Leads air from a robot vacuum's lift-out dust bin down into the blower's eye. Datum: blower axis and top face; y rearward, z up.
- Blower eye: 30 mm across. A foam ring, 42 / 31 mm and 3 mm thick, seals it and wants about 30 % squeeze.
- Bin port: 54 × 14.2 mm, centred at y −35.4, z 11.7. That wall leans 1.5 degrees, as the bin narrows downward.
- A foam frame, 3 mm thick and 3 mm wide, round a 56 × 15.2 mm opening, seals the port. Squeeze it no more than 0.4 mm, because the bin slides past it.
- Chassis posts at x ±36, y 0, tops at z −0.9, for 2.9 mm screws.
- Free height up to z 28, but only to z 25.3 at the bin, where the duct's end stands in a window of the top shell's wall, 68.5 mm wide at its top.
- 3,000 Pa of suction.
- With the bin out, fingers must not reach the impeller. Keep at least 500 mm² open.
- 100,000 a year.

The duct is a flat hood with 2 mm walls, moulded in ABS. At 3,000 Pa its roof, 56 mm across at the widest, sees about 0.5 × 0.003 × (56/2)² = 1.2 MPa, so ribs are not needed.

Its underside sits 2.1 mm above the blower, which squeezes the ring by 30 %. Two ears, 3 mm thick, have feet that reach down 3 mm to the posts, so the screws set that gap.

At the bin a flange carries the foam frame. Its face leans 1.5 degrees like the bin's wall and stands 2.6 mm off it, so the foam is squeezed 0.4 mm along its whole height.

Four bars, 1.6 mm wide, cross the eye and leave 4.8 mm slots. The eye's 707 mm² less 1.6 × 105 mm of bar, rounded corners and draft leaves about 530 mm². They are part of the hood, so nobody can leave the guard out.

One slide, drawn toward the bin, forms the hollow and the sealing face.

The part in CadQuery (millimetres):

```python
"""Fan duct, drawn in its place in the robot: z = 0 is the floor, and the brief's datum lies at x 0, y 95, z 39. The axes point the same ways."""

from math import acos, cos, radians, sin, tan
import cadquery as cq

WALL = 3.0
SIDE = 2.0
THIN = 1.6
DRAFT = 1.0
BOSS_DRAFT = 0.6
SIDE_ROOT = 1.0
SMALL_ROOT = 0.6
BIG_CLEAR = 3.2
BIG_BOSS = 6.4
SQUEEZED = 2.1
SEAL_GAP = 2.6
TOP = 78
BIN_Y0 = -3
BIN_Y1 = 60
BIN_RIM = 66.2
BIN_DRAFT = 1.5
BIN_Y = (BIN_Y0 + BIN_Y1) / 2
OUTLET_X, OUTLET_Z0, OUTLET_Z1, SEAL_W = 28, 43.1, 58.3, 3
FAN_Y = 95
FAN_Z0 = 16
FAN_Z1 = 39
FAN_EYE = 30
FAN_EAR = (36, 95)
HOOD_Z = FAN_Z1 + SQUEEZED
GRILLE_BARS, GRILLE_PITCH = 4, 6.4  # bars across the fan's eye keep fingers from the impeller while the bin is out


def slope(angle):
    return tan(radians(angle))


OUTLET_Z = (OUTLET_Z0 + OUTLET_Z1) / 2


def bin_side(z):
    """All that lies on the bin's side of a duct's sealing face."""
    y = BIN_Y + (BIN_Y1 - BIN_Y0) / 2 - (BIN_RIM - z) * slope(BIN_DRAFT)
    wall = cq.Plane(origin=(0, y, z), xDir=(-1, 0, 0), normal=(0, 1, -slope(BIN_DRAFT)))
    return cq.Workplane(wall).workplane(offset=SEAL_GAP).rect(150, 80).extrude(-20)


def hood_outline(grow):
    front, rear = OUTLET_X + grow, 22 + grow
    rear_y = FAN_Y + 22 + grow
    corners = [(front, BIN_Y1), (rear, rear_y), (-rear, rear_y), (-front, BIN_Y1), (front, BIN_Y1)]
    return cq.Sketch().polygon(corners).vertices(">Y").fillet(20 + grow).reset()


def hood_bore():
    """The fan duct's hollow, drawn toward the bin."""
    side = (
        cq.Workplane("YZ")
        .polyline([
            (BIN_Y1, OUTLET_Z0),
            (FAN_Y + 30, OUTLET_Z0 + 0.7),
            (FAN_Y + 30, OUTLET_Z1 - 0.7),
            (BIN_Y1, OUTLET_Z1),
        ])
        .close()
        .extrude(50, both=True)
    )
    return (
        cq.Workplane("XY", origin=(0, 0, HOOD_Z))
        .placeSketch(hood_outline(0))
        .extrude(TOP - HOOD_Z)
        .intersect(side)
        .faces("<Z or >Z")
        .edges("not <Y")
        .fillet(SIDE_ROOT)
    )


def grille_slots():
    """What the bars leave open of the fan's eye."""
    return (
        cq.Sketch()
        .circle(FAN_EYE / 2)
        .rarray(GRILLE_PITCH, GRILLE_PITCH, GRILLE_BARS, 1)
        .rect(THIN, 2 * FAN_EYE, mode="s")
        .reset()
        .clean()
        .vertices(cq.selectors.BoxSelector((-12, -FAN_EYE, -1), (12, FAN_EYE, 1)))
        .fillet(SMALL_ROOT)
        .reset()
    )


def ear_plate():
    """Two circles and their outer tangents, from the fan's axis to the right ear."""
    x, small, large = FAN_EAR[0], 4, 14
    lean = acos((large - small) / x)
    c, s = cos(lean), sin(lean)
    return (
        cq.Workplane("XY", origin=(0, FAN_Y, HOOD_Z))
        .moveTo(large * c, large * s)
        .lineTo(x + small * c, small * s)
        .threePointArc((x + small, 0), (x + small * c, -small * s))
        .lineTo(large * c, -large * s)
        .threePointArc((-large, 0), (large * c, large * s))
        .close()
        .extrude(WALL)
    )


ears = [FAN_EAR, (-FAN_EAR[0], FAN_EAR[1])]

duct = (
    cq.Workplane("XY", origin=(0, 0, HOOD_Z))
    .placeSketch(hood_outline(SIDE + 0.2))
    .extrude(OUTLET_Z1 + SIDE - HOOD_Z, taper=DRAFT)
    .faces(">Z")
    .edges("not <Y")
    .fillet(SIDE_ROOT + SIDE)
)

# ears, rounded where they meet the hood's sides
plate = ear_plate()
duct = duct.union(plate).union(plate.mirror("YZ"))
ear_top = HOOD_Z + WALL
duct = duct.edges(
    cq.selectors.BoxSelector((-28, FAN_Y - 15, ear_top - 0.01), (28, FAN_Y + 15, ear_top + 0.01))
).fillet(SIDE_ROOT)

# sealing flange
flange = cq.Workplane("XY", origin=(0, BIN_Y1 + 2.3, HOOD_Z))
flange_width = 2 * (OUTLET_X + SEAL_W + 1)
duct = duct.union(
    flange.rect(flange_width, 4.6).extrude(OUTLET_Z1 + SEAL_W + 0.5 - HOOD_Z, taper=DRAFT)
)
duct = duct.union(
    flange.rect(flange_width, 4.6).extrude(OUTLET_Z0 - SEAL_W - 0.5 - HOOD_Z, taper=DRAFT)
)

# bosses under the ears
duct = duct.union(
    cq.Workplane("XY", origin=(0, 0, HOOD_Z)).pushPoints(ears).circle(BIG_BOSS / 2).extrude(-3)
)

# sealing face, hollow, screw holes and grille
duct = duct.cut(bin_side(OUTLET_Z)).cut(hood_bore())
duct = duct.cut(
    cq.Workplane("XY", origin=(0, 0, FAN_Z0))
    .pushPoints(ears)
    .circle(BIG_CLEAR / 2)
    .extrude(FAN_Z1 + 8 - FAN_Z0)
)
duct = duct.cut(
    cq.Workplane("XY", origin=(0, FAN_Y, HOOD_Z))
    .placeSketch(grille_slots())
    .extrude(OUTLET_Z0 + 2 - HOOD_Z, taper=BOSS_DRAFT)
)

result = duct
```
